- Joins a welding robot's bend axis to its turning tool flange, and houses the flange's gears. 400 a year.
- Datum: where bend axis (y) and flange axis (z, torch downward) cross.
- Bend reducer: output face at y 65, 46 mm spigot, eight M3 on 34 mm.
- Flange bearings: two, 50 × 65 × 7 mm, from z -42 to -56.
- Ring gear on the flange: 78 mm across, z -59 to -67.
- Pinion: parallel to z at y 43.2, in a 16 mm eccentric sleeve with 0.2 mm of throw, which sets the mesh.
- Bevel pair: apex on the bend axis at y 43.2; the larger wheel is about 31 mm across and goes in from the side facing the flange axis.
- A 16 mm torch cable drops into the flange from above and needs free space.
- Seal cover: closes the ring gear's cavity from below at z -69, with four M3 at x ±32.5, y -32.5 and x ±21, y 55.
- Gauge pins, 4 mm, set the zero of both axes: one passes along y at x 0, z 42 into the forearm, the other comes from below at x 30, y 38.
- Load: 4 kg at 200 mm; peaks of 23 N m in bend and 12 N m in twist.
- Grease inside, spatter outside.

The cable needs the space above the flange, so the housing is one-sided: a cheek from y 34 to 67 carries a ring round the flange axis. A fork would stand in the cable's way.

- **Process:** A356, sand cast, then milled from four sides. It is light, and the seats are cut true to each other.
- **Bearing seat:** 65 mm, with a 61 mm shoulder below. The upper face is 0.3 mm low, so a retainer clamps the outer rings.
- **Gear room:** 42 mm across, open on the inner side for the bevel wheel and closed by a cap. A 5 mm web remains toward the reducer, and its M3 screws go in from this room.
- **Ring gear:** an 80 mm cavity, open below, with about 5 mm of wall.
- **Sleeve bore:** reamed 16 mm, set over by the sleeve's 0.2 mm throw, so that turning the sleeve moves the pinion toward or away from the ring gear.

CAD program (FreeCAD, mm):

```python
"""Wrist housing."""

import math
import FreeCAD as App
import Part
from FreeCAD import Vector


def pos(x, y, z=0):
    return App.Placement(Vector(x, y, z), App.Rotation())


FAR = App.Placement(Vector(0, 0, 0), App.Rotation(Vector(0, 1, 1), 180))
NEAR = App.Placement(Vector(0, 0, 0), App.Rotation(Vector(1, 0, 0), 90))
DOWN = App.Placement(Vector(0, 0, 0), App.Rotation(Vector(1, 0, 0), 180))


class Screws:
    """A screwed joint: the heads stand grip above the face."""

    def __init__(self, face, spots, m, grip, length):
        self.face = face
        self.spots = spots
        self.m = m
        self.grip = grip
        self.length = length


def circle(pcd, n, start=0):
    return [(pcd / 2 * math.cos(a), pcd / 2 * math.sin(a)) for a in (math.radians(start + 360 * k / n) for k in range(n))]


def corners(w, h):
    return [(w / 2, h / 2), (-w / 2, h / 2), (-w / 2, -h / 2), (w / 2, -h / 2)]


PITCH = {2.5: 0.45, 3: 0.5, 4: 0.7, 5: 0.8, 6: 1, 8: 1.25, 10: 1.5, 12: 1.75}
CLEARANCE = {2.5: 2.9, 3: 3.4, 4: 4.5, 5: 5.5, 6: 6.6, 8: 9, 10: 11}
REAM_STOCK = 0.2
LEAD_IN = 0.5
SPUR_BACKLASH = 0.01
DOWEL = 4
FLANGE_BEARING = (50, 65, 7)
PLATE = 3
BEND_OUT_Y = 65
BEND_OUT_D = 46
RING_R = 45
RING_TOP = -42
RING_LOW = -69
CHEEK_R = 28
CHEEK_IN = 34
CHEEK_OUT = 67
GEAR_ROOM = 42
RING_OUTLINE = [(0, 0, RING_R), (22, 58, 8), (-22, 58, 8), (0, 0, RING_R), (-32.5, -32.5, 5), (0, 0, RING_R), (32.5, -32.5, 5)]
# gears: module, teeth, shift, backlash (what comes off each tooth)
RING_WHEEL = (0.8, 96, -0.3, SPUR_BACKLASH)
RING_PINION = (0.8, 12, 0.3, SPUR_BACKLASH)
PINION_Y = RING_WHEEL[0] * (RING_WHEEL[1] + RING_PINION[1]) / 2
BEND_OUTPUT_SCREWS = Screws(pos(0, BEND_OUT_Y, 0) * NEAR, circle(34, 8, 22.5), 3, 5, 10)
SEAL_COVER_SCREWS = Screws(pos(0, 0, RING_LOW) * DOWN, [(32.5, 32.5), (-32.5, 32.5), (21, -55), (-21, -55)], 3, 6, 12)
RING_PLUG = pos(0, -43.5, -51) * NEAR
RETAINER, RETAINER_SCREWS = (61, 84, 25), Screws(pos(0, 0, RING_TOP), [circle(75, 1, a)[0] for a in (20, -55, -125, 160)], 3, PLATE, 8)
CAP_SCREWS = Screws(pos(0, CHEEK_IN, 0) * NEAR, circle(49, 4, 45), 3, 3, 8)
BEARINGS_LOW, BEARING_NIP = RING_TOP - 2 * FLANGE_BEARING[2], 0.3  # the outer rings stand proud, so that the retainer clamps them
BEND_ZERO, TWIST_ZERO = 42, [(30, -38)]  # the gauge pins' holes
SLEEVE_BORE = 16
SLEEVE_THROW = 0.2
SLEEVE_FLOOR = BEARINGS_LOW - 2
SLEEVE_AT = pos(SLEEVE_THROW, PINION_Y, SLEEVE_FLOOR) * DOWN
SLEEVE_CLAMP = Screws(SLEEVE_AT, [(0, -13.2)], 3, 4.8, 12)
SLEEVE_LOCK = pos(SLEEVE_THROW, CHEEK_OUT, -44) * FAR


def placed(shape, placement):
    return shape.transformed(placement.toMatrix())


def hull(circles, inset=0, z=0):
    """The band round circles (x, y, r), given anticlockwise."""
    rounds = [(Vector(x, y, z), r - inset) for x, y, r in circles]
    pairs = list(zip(rounds, rounds[1:] + rounds[:1]))
    turns = [math.atan2((b - a).y, (b - a).x) - math.acos((ra - rb) / (b - a).Length) for (a, ra), (b, rb) in pairs]
    edges = []
    for ((a, ra), (b, rb)), t, after in zip(pairs, turns, turns[1:] + turns[:1]):
        ways = [Vector(math.cos(u), math.sin(u), 0) for u in (t, t + (after - t) % math.tau / 2, after)]
        edges.append(Part.LineSegment(a + ways[0] * ra, b + ways[0] * rb).toShape())
        edges.append(Part.Arc(*[b + w * rb for w in ways]).toShape())
    return Part.Wire(edges)


def oblong(w, h, r):
    """The corner circles of a rounded rectangle."""
    return [(x, y, r) for x, y in corners(w - 2 * r, h - 2 * r)]


def pad(circles, height, edge, draft):
    """A drafted boss on z = 0, with its top edge rounded."""
    top = hull(circles, height * math.tan(math.radians(draft)), height)
    boss = Part.makeLoft([hull(circles), top], True, True)
    if edge:
        boss = boss.makeFillet(edge, [e for e in boss.Edges if e.CenterOfMass.z > height - 0.01])
    return boss


def spun(points):
    """A solid of revolution about z through points (radius, z)."""
    outline = [Vector(r, 0, z) for r, z in points]
    half = Part.Face(Part.makePolygon(outline + outline[:1]))
    return half.revolve(Vector(0, 0, 0), Vector(0, 0, 1), 360)


def holes(face, spots, d, depth, kind):
    """Cutters for holes; kind: drill, ream or tap."""
    r = d / 2
    lower = [(r, -depth), (0, -depth)]
    if kind == "tap":  # the core hole runs on under the thread
        core, end = r - PITCH[d] / 2, -depth - 2 * PITCH[d]
        lower[1:] = [(core, -depth), (core, end), (0, end)]
    if kind == "ream":  # and the drilled hole under the reamed one
        lower[1:] = [(r - REAM_STOCK / 2, -depth), (r - REAM_STOCK / 2, -depth - 1), (0, -depth - 1)]
    drill = spun([(0, 0.5), (r, 0.5)] + lower)
    return [placed(drill, face * pos(*spot)) for spot in spots]


def tapped(screws):
    depth = math.ceil(screws.length - screws.grip + 2 * PITCH[screws.m])
    return holes(screws.face, screws.spots, screws.m, depth, "tap")


def tap(face, m, depth):
    return holes(face, [(0, 0)], m, depth, "tap")


def ream(face, d, depth):
    return holes(face, [(0, 0)], d, depth, "ream")


def seat(floor, d, height, fit=False, chamfered=True):
    """Cutter for a round machined face or bore; fit: H7."""
    r = d / 2
    mouth = [(r, height - LEAD_IN), (r + LEAD_IN, height)] if fit and chamfered else [(r, height)]
    return [placed(spun([(0, 0), (r, 0)] + mouth + [(0, height)]), floor)]


def pocket(floor, w, h, r, height):
    return [placed(Part.Face(hull(oblong(w, h, r))).extrude(Vector(0, 0, height)), floor)]


def flat(floor, w, h, height):
    """Cutter for an open face."""
    return [placed(Part.makeBox(w, h, height, Vector(-w / 2, -h / 2, 0)), floor)]


def wrist_housing_skin():
    floor = pos(0, 0, RING_LOW - 2)
    cheek = Part.Face(hull([(0, 0, CHEEK_R + 0.5), (-26.5, RING_LOW - 4, 4), (26.5, RING_LOW - 4, 4)]))
    housing = placed(cheek.extrude(Vector(0, 0, CHEEK_OUT - CHEEK_IN + 12)), pos(0, CHEEK_OUT + 6, 0) * NEAR)
    housing = housing.common(placed(pad(oblong(90, CHEEK_OUT - CHEEK_IN + 7, 4), 104, 0, 1), floor * pos(0, (CHEEK_IN + CHEEK_OUT) / 2)))
    housing = housing.fuse(placed(pad(RING_OUTLINE, RING_TOP - RING_LOW + 3.5, 4, 1), floor))
    housing = housing.fuse(placed(pad(oblong(16, 12, 3), BEND_ZERO - 14, 2, 1), pos(0, CHEEK_OUT - 4, 20)))  # the ear for the gauge pin
    return housing.removeSplitter()


WRIST_HOUSING_FEATURES = [
    flat(pos(0, CHEEK_OUT, -11) * FAR, 70, 124, 4), seat(pos(0, BEND_OUT_Y, 0) * FAR, BEND_OUT_D, CHEEK_OUT - BEND_OUT_Y, True),
    seat(pos(0, 58, 0) * FAR, 20, 8), tap(SLEEVE_LOCK, 4, 17), ream(pos(0, CHEEK_OUT, BEND_ZERO) * FAR, DOWEL, 11),
    pocket(CAP_SCREWS.face * pos(0, -2), 84, 76, 11, 4), seat(BEND_OUTPUT_SCREWS.face * pos(0, 0, 5), GEAR_ROOM, BEND_OUT_Y - 5 - CHEEK_IN, True),
    holes(pos(0, BEND_OUT_Y, 0) * FAR, BEND_OUTPUT_SCREWS.spots, CLEARANCE[3], 6, "drill"), tapped(CAP_SCREWS),
    flat(SEAL_COVER_SCREWS.face * pos(0, -12), 96, 120, 4), seat(pos(0, 0, SLEEVE_FLOOR) * DOWN, 80, SLEEVE_FLOOR - RING_LOW),
    pocket(SLEEVE_AT * pos(0, -3), 24, 31, 7, SLEEVE_FLOOR - RING_LOW), ream(SLEEVE_AT, SLEEVE_BORE, 41), tapped(SLEEVE_CLAMP),
    tapped(SEAL_COVER_SCREWS), holes(SEAL_COVER_SCREWS.face, TWIST_ZERO, DOWEL, 8, "ream"),
    pocket(pos(0, CHEEK_IN - 45, RING_TOP - BEARING_NIP), 104, 89, 9, 3),
    seat(pos(0, 0, BEARINGS_LOW), FLANGE_BEARING[1], RING_TOP - BEARINGS_LOW, True, False),
    seat(pos(0, 0, RING_TOP - 0.9), FLANGE_BEARING[1] + 0.4, 0.6), seat(pos(0, 0, BEARINGS_LOW - 3), RETAINER[0], 3), tapped(RETAINER_SCREWS),
    seat(RING_PLUG, 12, 3), tap(RING_PLUG, 4, 7.2)]


def make_wrist_housing():
    housing = wrist_housing_skin()
    for cutters in WRIST_HOUSING_FEATURES:
        housing = housing.cut(cutters)
    return housing.removeSplitter()


result = make_wrist_housing()
Part.show(result)
```
